- One of two upright plates that carry a controller cabinet over the rear of a greenhouse robot; 24 a year.
- Datum: x rearward from the robot's middle, z above the floor, mm.
- Below: a side plate, whose flat outer face this part lies on, with its top edge at z 408. Three M5 threads at x 310, 361 and 412, z 400.
- On that same face, under this part: two rubber springs of the wheel's swing arm, 36 mm across and 25 long when free, their middles at x 346 and 410, z 373.5. The arm squeezes them to 21 mm at rest and to 16 at full bump.
- Above: cross rails of 40 by 40 mm, their tops at z 542, which butt against the inner face. One M8 screw into each rail's end, at x 314, 438, 478 and 602, z 522. A further rail may be added at x 356.
- Spare turns of a cable are to be hung at the rear end.
- Load: half of a 14 kg cabinet, centred at x 440, on rough ground.
- Damp air.

All neighbours touch flat faces, so a flat laser-cut plate is enough, and the same piece serves left and right. I take 5 mm 6061-T6.

Half the cabinet is 69 N, and it sits 64 mm behind the middle of the three screws: 4.4 N m. Over the 130 mm between the outer screws that is only 34 N, so strength isn't the question. The thickness keeps the long rear end from shaking.

The plate runs from z 392 to 542, level with the rails' tops. Its lower edge rises toward the rear, since the load there shrinks to one rail. Three windows take out weight and leave sloping struts between the rail screws and the foot.

The rail holes are 9 mm for M8, with a fifth for the further rail. At the rear end the outline forms a cleat with two horns, 52 mm from tip to tip, for the cable's turns. It costs only a longer cut.

A straight lower edge fouls the rubber springs. It passes 0.5 mm over their free outline, but rubber keeps its volume: squeezed from 25 to 16 mm, a spring's radius grows from 18 to about 18 × √(25/16) = 22.5 mm, and it chafes on the edge. So that edge has a round notch of 26 mm radius about the middle of each spring, which leaves 3.5 mm.

Two of the side plate's threads lie too near these notches: a hole at x 412 breaks into one, and a hole at x 361 keeps only 1.7 mm of metal. I ask the side plate's designer to move these threads to x 378 and 440, still at z 400, and this plate is drilled to suit.

CAD program (CadQuery, mm):

```python
"""Rack plate, drawn lying flat: x is the brief's x, and y is its z, the height above the floor."""

import cadquery as cq

CLEAR = {3: 3.4, 4: 4.5, 5: 5.5, 6: 6.6, 8: 9, 10: 11}
AXLE_X = 378
RACK_BOLTS, RACK_BOLT_Z = (-68, 0, 62), 400  # from the axle, clear of the spring notches; the side plate's threads at x 361 and 412 must move to match
RAIL_W, RAIL_TOP, RAIL_AT = 40, 542, (314, 438, 478, 602)
RACK_T = 5
CLEAT = ((628, 491), (641, 491, 3), (641, 512, 3), (649, 512, 3), (649, 460, 3), (641, 460, 3), (641, 481, 3), (607, 481, 3))  # for a cable's spare turns
RACK_EDGE = ((294, 392, 3), (294, RAIL_TOP, 3), (628, RAIL_TOP, 3), *CLEAT, (470, 410, 10), (440, 392, 5))
RACK_SPARE = 356  # a hole for a further rail
SPRING_NOTCH_X, SPRING_NOTCH_Z, SPRING_NOTCH_D = 32, 373.5, 52  # round each rubber spring, which swells from 36 to 45 at full bump; x: from the axle
RACK_WINDOWS = (((335, 446, 4), (335, 496, 4), (394, 496, 4), (369, 446, 4)), ((404, 446, 4), (434, 498, 4), (464, 446, 4)), ((472, 496, 4), (575, 496, 4), (497, 452, 4)))


def outline(*corners):
    """A closed polygon; a corner's third number is its radius."""
    points = [c[:2] for c in corners]
    shape = cq.Sketch().polygon([*points, points[0]])
    for x, y, radius in [c for c in corners if len(c) > 2]:
        shape = shape.reset().vertices(cq.selectors.NearestToPointSelector((x, y, 0))).fillet(radius)
    return shape.reset()


plate = cq.Workplane("XY").placeSketch(outline(*RACK_EDGE)).extrude(RACK_T)
for window in RACK_WINDOWS:
    plate = plate.cut(cq.Workplane("XY").placeSketch(outline(*window)).extrude(RACK_T))

result = (
    plate.faces(">Z")
    .workplane(origin=(0, 0, 0))
    .pushPoints([(x, RAIL_TOP - RAIL_W / 2) for x in (*RAIL_AT, RACK_SPARE)])
    .hole(CLEAR[8])
    .pushPoints([(AXLE_X + x, RACK_BOLT_Z) for x in RACK_BOLTS])
    .hole(CLEAR[5])
    .pushPoints([(AXLE_X + a * SPRING_NOTCH_X, SPRING_NOTCH_Z) for a in (-1, 1)])
    .hole(SPRING_NOTCH_D)
)
```
